- Needed: 30,000 pistons a year for a double-acting air cylinder, 32 H8 bore, anodised aluminium, up to 1.0 MPa and 500 mm/s.
- Stops: a flat floor behind and a collar in front, 65.4 mm apart. The stroke must be 50 +1/0 mm.
- Floor: flat between 25 and 29 mm diameter, with a shallow well inside. Air arrives at the wall, level with the floor.
- Collar: a flat land 19.5 to 23.4 mm across.
- Rod: steel, 16 mm, with a 10 mm spigot whose end can be spread. The joint must be airtight.
- It carries a two-way seal (32 x 24 x 2.2), a ring magnet (31 x 22 x 4) and an acetal guide strip 1.5 mm thick and 2.4 mm wide.
- Blows through the rod: 7,600 N at the rear, 6,200 N in front.

The stops are 65.4 mm apart, so a length of 15 mm gives 50.4 mm of stroke, inside the tolerance with room on both sides. I turn it from 6061-T6, with the grooves and the rod seat in one chucking, and chromate it.

The body is 31.4 mm across, 0.3 mm clear of the bore on each side, so only the guide strip and the seal touch. From the rear come the strip, the seal and the magnet, in grooves 2.5, 2.5 and 4.2 mm wide.

Both blows pass between rod and piston through the web, so it gets 10 mm of the length. The remaining 5 mm is a socket that centres the rod. The spigot's end spreads into a 90° countersink, below the rear face.

The rear land is 29 mm across and meets the floor near the wall. A slot 4 mm wide and 0.5 mm deep, milled across it, lets air underneath when the piston must start again.

The model, in build123d:

```python
"""Piston. From the rear: the stop land with its airway, then the grooves of wear ring, seal and magnet."""

from build123d import *

BORE = 32
EDGE = 0.3
PISTON_D, PISTON_LENGTH = BORE - 0.6, 15  # only the wear ring and the seal touch the bore
PISTON_STOP_D, STOP_RISE = 29, 1  # the land that meets the floor; air gets in round it
AIRWAY_WIDTH, AIRWAY_DEPTH = 4, 0.5  # leads air under the piston while it rests on the floor
WEAR_GROOVE, WEAR_GROOVE_WIDTH, WEAR_GROOVE_Z = 28.95, 2.5, 2.2  # for a 1.5 mm guide strip
SEAL_GROOVE, SEAL_GROOVE_WIDTH, SEAL_GROOVE_Z = 24, 2.5, 5.7
MAGNET_GROOVE, MAGNET_GROOVE_WIDTH, MAGNET_GROOVE_Z = 22, 4.2, 9.4
SOCKET_FLOOR = 10  # the web under the rod's shoulder, which takes the blows at both ends
ROD = 16
SPIGOT, SPIGOT_LENGTH = 10, SOCKET_FLOOR - 0.5
FLARE_D = 13  # riveted into the piston's 90 degree countersink
SINK_D = FLARE_D + 2 * (SOCKET_FLOOR - SPIGOT_LENGTH)
ON_AXIS = (Align.CENTER, Align.CENTER, Align.MIN)


def groove(inner_d, outer_d, z, width):
    """The corners of a ring groove in a half section."""
    return [(inner_d / 2, z), (outer_d / 2, z), (outer_d / 2, z + width), (inner_d / 2, z + width)]


def corners(sketch, *points):
    """The vertices of a sketch at these points."""
    return [sketch.vertices().sort_by_distance((*point, 0))[0] for point in points]


with BuildPart() as piston:
    with BuildSketch(Plane.XZ) as half:
        Polygon((SINK_D / 2, 0), (PISTON_STOP_D / 2, 0), (PISTON_STOP_D / 2, STOP_RISE), (PISTON_D / 2, STOP_RISE),
                (PISTON_D / 2, PISTON_LENGTH), (ROD / 2, PISTON_LENGTH), (ROD / 2, SOCKET_FLOOR),
                (SPIGOT / 2, SOCKET_FLOOR), (SPIGOT / 2, (SINK_D - SPIGOT) / 2), align=None)
        chamfer(corners(half, (PISTON_STOP_D / 2, 0), (PISTON_D / 2, STOP_RISE), (PISTON_D / 2, PISTON_LENGTH),
                        (ROD / 2, PISTON_LENGTH), (SPIGOT / 2, SOCKET_FLOOR)), EDGE)
        Polygon(*groove(WEAR_GROOVE, BORE, WEAR_GROOVE_Z, WEAR_GROOVE_WIDTH), align=None, mode=Mode.SUBTRACT)
        Polygon(*groove(SEAL_GROOVE, BORE, SEAL_GROOVE_Z, SEAL_GROOVE_WIDTH), align=None, mode=Mode.SUBTRACT)
        Polygon(*groove(MAGNET_GROOVE, BORE, MAGNET_GROOVE_Z, MAGNET_GROOVE_WIDTH), align=None, mode=Mode.SUBTRACT)
    revolve(axis=Axis.Z)
    Box(BORE, AIRWAY_WIDTH, AIRWAY_DEPTH, align=ON_AXIS, mode=Mode.SUBTRACT)

result = piston.part
```
